A wheelchair's armrest flips back on this pin, which passes from outside through a disc spring (16.3 x 31.5 x 1.9 mm), a 24 mm wide post with two flanged 16 mm bushes whose flanges add 1 mm each side, and a 20 mm aluminium wall with a 16 mm bore; behind the wall come a 2.5 mm washer with a 13 mm hole and an M12 lock nut 14.4 mm high. Tightening the nut must load the spring, which takes out the armrest's play, and the pin must be held from outside meanwhile. A user who pushes up on the front of the armrest loads it with 4.3 kN across its axis, 13 mm from the wall; 4,000 a year, outdoors.

Bending decides the steel: 4.3 kN x 13 mm is 56 N m, and a 16 mm shank has a modulus of 402 mm³, so it sees 139 MPa. Tempered 42CrMo4 has plenty in hand for blows and repeated use.

The stack from spring to the wall's rear face measures 47.9 mm, and the shank is 46.4. Because it stops 1.5 mm short, the washer bears on the wall and not on the shank, and the nut's pull goes into the spring. The shank still fills 18.5 mm of the bore, which takes the shear away from the thread.

The M12 end runs 20 mm past the shank, with a 3 mm neck, and reaches right through the nut. The head is 28 mm wide and only 3 thick, to stand out little. Two 3 mm holes in it take a pin spanner. The piece is turned from bar and zinc plated.

The part in FreeCAD (millimetres):

```python
"""Armrest pin. Its shank reaches into the clamp's wall; the nut behind the wall sets the disc spring's force."""

import FreeCAD as App
import Part
from FreeCAD import Vector

Z = Vector(0, 0, 1)
FLANGE = 1
ARM_POST = (62, 24)


def lathe(profile):
    """Revolves corners (x, z) about the Z axis."""
    points = [Vector(x, 0, z) for x, z in profile]
    face = Part.Face(Part.makePolygon(points + points[:1]))
    return face.revolve(Vector(0, 0, 0), Z, 360)


PIN_D, PIN_HEAD = 16, (28, 3)
DISC_SPRING = (16.3, 31.5, 1.9)
CLAMP_WALL, ARMREST_THREAD = 20, 20
ARMREST_PIN_LENGTH = DISC_SPRING[2] + ARM_POST[1] + 2 * FLANGE + CLAMP_WALL - 1.5
length = ARMREST_PIN_LENGTH
thread = 12
run = ARMREST_THREAD
neck = 9.6
run_out = 3

r, high, t = PIN_HEAD[0] / 2, PIN_HEAD[1], thread / 2
part = lathe([
    (0, high),
    (r - 0.5, high),
    (r, high - 0.5),
    (r, 0),
    (PIN_D / 2 - 0.02, 0),
    (PIN_D / 2 - 0.02, 0.4 - length),
    (PIN_D / 2 - 0.42, -length),
    (neck / 2, -length),
    (neck / 2, -length - run_out),
    (t, -length - run_out),
    (t, 1 - length - run),
    (t - 1, -length - run),
    (0, -length - run),
])
holes = [Part.makeCylinder(3 / 2, high + 2, Vector(x, 0, -1), Z) for x in (11, -11)]

result = part.cut(holes)
Part.show(result)
```
